- The hard lower part of the front face of a sofa bed's folding backrest. The hinges bolt on through it, and in the bed the backrest rests on it.
- Datum: the backrest frame's lower edge and mid-length. The frame is 1,958 mm long and 608 high.
- Hinges at 0 and ±941.5 mm: one M8 bolt each at 80 mm up, two at 116 mm up, 13 mm either side of centre. The pin is 135 mm up.
- Stop blocks, 80 mm long, press from 3 to 33 mm up with as much as 1.7 kN.
- With the backrest down, the box's rear rim lies from 143 to 161 mm, and three cross rails, 60 mm wide, run on from there. A separate strip along the frame's upper edge rests on them too.
- The cover's edges are fixed to this face with 10 mm staples.
- Loads: 2.2 kN pull on a hinge; a 110 kg sleeper. 1,500 a year.

Stops, hinges, rim and cross rails all meet this face, so one continuous board serves them better than separate pads. It is 9 mm plywood, 240 mm wide and as long as the frame.

The width comes from the bed. The rim ends at 161 mm, so the board goes on for another 79 mm over the cross rails. One rail carrying a sleeper presses on it with 1,100/(60 x 79) = 0.23 MPa. Between the board and the upper strip the face can stay soft.

The thickness suits the staples: through 1 mm of cloth they go about 8 mm deep and stay within the plywood, which holds them better than a softer sheet.

Nine 10 mm holes take the M8 bolts with 1 mm all round, so the board need not meet the tee nuts in the frame behind it exactly. Those nuts hold the bolts in place; the three hinges are lined up by the play in their own 9 mm holes, 0.5 mm all round. The board is drilled and cut out on the router.

CAD program (CadQuery, mm):

```python
"""Hinge board."""

import cadquery as cq

CLOTH = 1  # velvet and black lining; the wadding is counted in the foam
M8_NUT_HOLE = 10
BED_L = 2000
BORDER = 20
WIDE = 75
HINGE_BOARD_W = 240
BOARD_T = 9
INSET = CLOTH + BORDER
FRAME_L = BED_L - 2 * INSET
BAR_Y = (FRAME_L - WIDE) / 2
BAR_YS = [k * BAR_Y / 3 for k in range(-3, 4)]
HINGE_YS = BAR_YS[::3]
BACK_Z = 96  # lower edge of the upright backrest
KNUCKLE = 16
HINGE_HOLES = [(19, -13), (19, 13), (55, 0)]  # from the pin, and along it
RIM = 260
HINGE_Z = RIM - KNUCKLE / 2
HINGE_BOLTS = [(y + dy, HINGE_Z - down) for y in HINGE_YS for down, dy in HINGE_HOLES]
BACK_BOLTS = [(z - BACK_Z - INSET, y) for y, z in HINGE_BOLTS]  # on the backrest's frame

width = HINGE_BOARD_W
t = BOARD_T
hole = M8_NUT_HOLE

board = (
    cq.Workplane("XY")
    .box(width, FRAME_L, t, centered=(False, True, False))
    .faces(">Z")
    .workplane(origin=(0, 0, 0))
    .pushPoints(BACK_BOLTS)
    .hole(hole)
)

result = board
```
